An angle sensor reads a magnet, 6 mm across and 3 mm thick, that turns with the end of a steel shaft; this piece carries the magnet, and 800 are needed a year. The shaft's end face is the datum: a 4 mm bore goes 6 mm into it, and the sensor's board lies 6.4 mm in front of it. On some shafts a steel wall with a 14 mm bore surrounds the place and rises 4.2 mm from the datum. Speeds reach 3,300 rpm, loads are negligible, and nearby steel would short the magnet's field.

Steel close behind the magnet would draw its field away from the sensor, so the holder is of aluminium, and it is a spacer as much as a cup. It is turned from bar in one piece, which keeps the magnet true to the shaft.

The head is 8 mm across and 6 mm high. Its recess, 6.1 mm wide and 3 mm deep, takes the magnet flush and leaves 3 mm of aluminium between magnet and shaft end. With 0.05 mm of play all round, the recess doesn't grip the magnet, so it is glued in: if it slipped round, the sensor would read a wrong angle. The magnet's face then stands 0.4 mm from the board. Inside the 14 mm steel bore, 3 mm of air remains round the head.

A 4.03 mm stem is pressed into the 4 mm bore. It is 5 mm long in a 6 mm hole, so the head's shoulder always seats first and sets the height. A small chamfer starts it straight.

The model, in CadQuery:

```python
"""Magnet holder."""

import cadquery as cq

HOLDER_H = 6
HOLDER_STEM = 4
MAGNET_H = 3


def make_magnet_holder():
    """Of aluminium: it keeps a sensor's magnet 3 mm and more from the steel, which would short its field."""
    stem = HOLDER_STEM / 2 + 0.015
    return (
        cq.Workplane("XZ")
        .polyline([
            (0, -5),
            (stem - 0.4, -5),
            (stem, -4.6),
            (stem, 0),
            (4, 0),
            (4, HOLDER_H),
            (3.05, HOLDER_H),
            (3.05, HOLDER_H - MAGNET_H),
            (0, HOLDER_H - MAGNET_H),
        ])
        .close()
        .revolve(360, (0, 0), (0, 1))
    )


result = make_magnet_holder()
```
